Needed 100 times a year, this deck closes a drone's body and carries a 1.78 kg battery, 88 mm wide. From its centre, x across and y rearward, in mm, it meets: arm clamps, 38 wide, running inward from (±127.5, ±147) at 33° to x, with M3 screws 4.5 and 27.5 in and 15 each side; M3 screws at (±31, 137/−144.3), (±61, −128/−18/66), (±49, −78), (±84.5, ±12.5), (±29, −110); sockets 15 × 30 at (±64, −100) with M3 screws 19 before and behind; 20 mm straps at (±58, ±38); 1 mm walls with 14 mm tabs on y = ±154 at x = ±26, ±58, and on x = ±89.5 at y = ±50. A hood's 12 mm catch passes down at y = −143, its upturned barb ending underneath at −144.5, and two 14 mm hooks, 8.5 long, bear rearward at (±52, 141); an 84 × 72 circuit board at (0, −46), 91 wide over its sockets, must tilt out. A 1 mm hatch, 108 × 222 at (0, 9), lies on the deck under the battery, held by the screws at (±49, −78) and, through 10 mm wide ears, by those at (±61, −18/66).

The deck has to stay stiff although a circuit board must pass through it. I cut it by laser from 1.5 mm 7075 sheet and anodise it.

The opening is 88 × 196 mm with 8 mm corners. It is as wide as the battery, so the hatch has to be screwed down over it before the battery goes on. It clears the 84 mm board by 2 mm a side, so only the sockets need the tilt, and still leaves about 3.5 mm of metal to the nearest screw holes at x = ±49. The outline widens to the clamps' 38 mm at each corner and narrows to 186 mm at the waist, with 30 mm radii between.

Strap slots are 23 × 3 mm. The hooks' slots are 17 × 11 mm, long enough to let an 8.5 mm hook drop in before it slides back to bear.

The catch's slot ends at y = −143.2. Just ahead of it, a groove 0.37 mm deep is milled in the underside. The barb's upturned tip settles there, so a pull on the hood doesn't slide it out. At the front a 34 mm wide tongue stands out.

The part in FreeCAD (millimetres):

```python
"""Top plate."""

import math
import FreeCAD as App
import Part
from FreeCAD import Vector

M3_CLEAR = 3.4
PLATE, WALL = 1.5, 1
NOSE_Y, NOSE_X, WAIST_X, WAIST_Y, WAIST_R = 159, 60, 93, 84, 30
TONGUE_X, TONGUE_Y = 17, 166
END_WALL_Y = 154
SIDE_WALL_X = 89.5
END_TABS = (-58, -26, 26, 58)
SIDE_TABS = (-50, 50)
TAB_L = 14
TAB_PLAY = 0.2
END_SPACER, TRAY_SCREW_X, TRAY_SCREW_Y = (31, (137, -144.3)), 61, (-128, -18)  # the heads of the front pair locate the canopy
SPACER_AT = [(sx * END_SPACER[0], y) for sx in (1, -1) for y in END_SPACER[1]]
TRAY_AT = [(sx * TRAY_SCREW_X, y) for sx in (1, -1) for y in TRAY_SCREW_Y]
BAY_SPACER_AT = [(sx * x, y) for sx in (1, -1) for x, y in ((TRAY_SCREW_X, 66), (49, -78))]
BAY = (88, 196)
BAY_Y = 14
CORNER, ARM_ANGLE = (127.5, 147), 33
ARMS = [(1, -1), (1, 1), (-1, 1), (-1, -1)]  # the craft's front left, rear left, rear right, front right
CLAMP_W = 38
CLAMP_SCREW_V = 15
CLAMP_U = (-4.5, -27.5)
POST_X = 84.5
POST_Y = 12.5
BATTERY = (88, 224, 45)
BATTERY_Y = 8
STOP_Y = BATTERY_Y - BATTERY[1] / 2
STOP_D = 12
STOP_SCREW_X = 29
STRAP_Y = (-38, 38)
STRAP_X = 58
STRAP_SLOT = (22, 3)
INLET_AT, INLET, INLET_SCREW = (64, -100), (15, 30), 19  # panel socket with 8 mm contacts
DATA_AT = (-INLET_AT[0], INLET_AT[1])
SCOOP_Y = -143
CATCH_W = 12
CATCH_PLAY = 0.2
BARB = 1.3
BARB_GROOVE = 0.4
GROOVE_FLANK = 60
HOOK_X = 52
HOOK_Y = 141
HOOK_W = 14
HOOK_PLAY = 0.35

Z = Vector(0, 0, 1)


def arm_frame(arm):
    """At the corner of the body, with x along the tube and z up."""
    sx, sy = arm
    angle = sy * (ARM_ANGLE if sx > 0 else 180 - ARM_ANGLE)
    return App.Placement(Vector(sx * CORNER[0], sy * CORNER[1], 0), App.Rotation(Z, angle))


def plan(frame, x, y):
    place = frame.multVec(Vector(x, y, 0))
    return place.x, place.y


def mirrored(half):
    """A whole outline from its right half."""
    return [*half, *((-x, y, r) for x, y, r in reversed(half))]


def rounded(points):
    """A closed wire through corners given as x, y and radius."""
    arcs = []
    for i, (x, y, r) in enumerate(points):
        corner = Vector(x, y, 0)
        before, after = points[i - 1], points[(i + 1) % len(points)]
        a = (Vector(before[0], before[1], 0) - corner).normalize()
        b = (Vector(after[0], after[1], 0) - corner).normalize()
        half = a.getAngle(b) / 2
        reach = r / math.tan(half)
        middle = corner + (a + b).normalize() * (r / math.sin(half) - r)
        arcs.append((corner + a * reach, middle, corner + b * reach))
    edges = []
    for i, arc in enumerate(arcs):
        edges.append(Part.LineSegment(arcs[i - 1][2], arc[0]).toShape())
        edges.append(Part.Arc(*arc).toShape())
    return Part.Wire(edges)


def rounded_rectangle(x, y, length, width, r):
    """A wire centred on x, y."""
    dx, dy = length / 2, width / 2
    return rounded([(x - dx, y - dy, r), (x + dx, y - dy, r), (x + dx, y + dy, r), (x - dx, y + dy, r)])


def slot(x, y, length, width, angle=0):
    """A round-ended wire centred on x, y, with its overall length."""
    r = width / 2
    c = length / 2 - r
    wire = Part.Wire([
        Part.LineSegment(Vector(-c, -r, 0), Vector(c, -r, 0)).toShape(),
        Part.Arc(Vector(c, -r, 0), Vector(c + r, 0, 0), Vector(c, r, 0)).toShape(),
        Part.LineSegment(Vector(c, r, 0), Vector(-c, r, 0)).toShape(),
        Part.Arc(Vector(-c, r, 0), Vector(-c - r, 0, 0), Vector(-c, -r, 0)).toShape(),
    ])
    wire.Placement = App.Placement(Vector(x, y, 0), App.Rotation(Z, angle))
    return wire


CLAMP_FRAMES = [arm_frame(arm) * App.Placement(Vector(u, 0, 0), App.Rotation()) for arm in ARMS for u in CLAMP_U]
CLAMP_SCREW_AT = [plan(frame, 0, s * CLAMP_SCREW_V) for frame in CLAMP_FRAMES for s in (1, -1)]
POST_AT = [(sx * POST_X, sy * POST_Y) for sx in (1, -1) for sy in (1, -1)]
STOP_AT = [(s * STOP_SCREW_X, STOP_Y - STOP_D / 2) for s in (1, -1)]
INLET_SCREW_AT = [(x, y + s * INLET_SCREW) for x, y in (INLET_AT, DATA_AT) for s in (1, -1)]
BARB_Y = SCOOP_Y - CATCH_PLAY - BARB


def plate_outline():
    """The plate's dog-bone outline, with the tongue at the front."""
    nose, tip = (plan(arm_frame((1, 1)), 0, s * CLAMP_W / 2) for s in (1, -1))
    rear = [(WAIST_X, WAIST_Y, WAIST_R), (*tip, 2), (*nose, 2), (NOSE_X, NOSE_Y, WAIST_R)]
    tongue = [(TONGUE_X, -TONGUE_Y, 4), (TONGUE_X, -NOSE_Y, 2.5)]
    return rounded(mirrored([*tongue, *((x, -y, r) for x, y, r in reversed(rear)), *rear]))


plate = Part.Face(plate_outline()).extrude(Vector(0, 0, PLATE))

# Slots for the walls' tabs
tab_w = WALL + TAB_PLAY
openings = [slot(x, s * END_WALL_Y, TAB_L + tab_w, tab_w) for x in END_TABS for s in (1, -1)]
openings += [slot(s * SIDE_WALL_X, y, TAB_L + tab_w, tab_w, 90) for y in SIDE_TABS for s in (1, -1)]

openings += [slot(s * STRAP_X, y, STRAP_SLOT[0] + 1, STRAP_SLOT[1], 90) for y in STRAP_Y for s in (1, -1)]
openings += [rounded_rectangle(x, y, INLET[0] + 0.4, INLET[1] + 0.4, 1.2) for x, y in (INLET_AT, DATA_AT)]

# Slots for the canopy's catch and hooks
slot_l, hook_l = 6.2, 11
openings.append(rounded_rectangle(0, SCOOP_Y - CATCH_PLAY + slot_l / 2, CATCH_W + 3, slot_l, 1.2))
openings += [rounded_rectangle(s * HOOK_X, HOOK_Y + HOOK_PLAY - hook_l / 2, HOOK_W + 3, hook_l, 1.2) for s in (1, -1)]

openings.append(rounded_rectangle(0, BAY_Y, *BAY, 8))

cutters = [Part.Face(wire).extrude(Vector(0, 0, PLATE)) for wire in openings]
screws = [*CLAMP_SCREW_AT, *SPACER_AT, *TRAY_AT, *BAY_SPACER_AT, *POST_AT, *STOP_AT, *INLET_SCREW_AT]
cutters += [Part.makeCylinder(M3_CLEAR / 2, PLATE, Vector(x, y, 0)) for x, y in screws]
plate = plate.cut(cutters)

# A groove in the underside takes the tip of the raked barb
groove_x = (CATCH_W + 2) / 2
groove_h = BARB_GROOVE - 0.03
flank = math.tan(math.radians(GROOVE_FLANK))
r_mouth = BARB_GROOVE * flank
r_floor = r_mouth - groove_h * flank
groove = Part.Face(Part.makePolygon([
    Vector(-groove_x, BARB_Y - r_mouth, 0),
    Vector(-groove_x, BARB_Y + r_mouth, 0),
    Vector(-groove_x, BARB_Y + r_floor, groove_h),
    Vector(-groove_x, BARB_Y - r_floor, groove_h),
    Vector(-groove_x, BARB_Y - r_mouth, 0),
])).extrude(Vector(2 * groove_x, 0, 0))
ends = []
for s in (1, -1):
    centre = Vector(s * groove_x, BARB_Y, 0)
    end = Part.makeCone(r_mouth, r_floor, groove_h, centre, Z, 180)
    end.rotate(centre, Z, -90 * s)
    ends.append(end)
groove = groove.multiFuse(ends).removeSplitter()

result = plate.cut(groove)
Part.show(result)
```
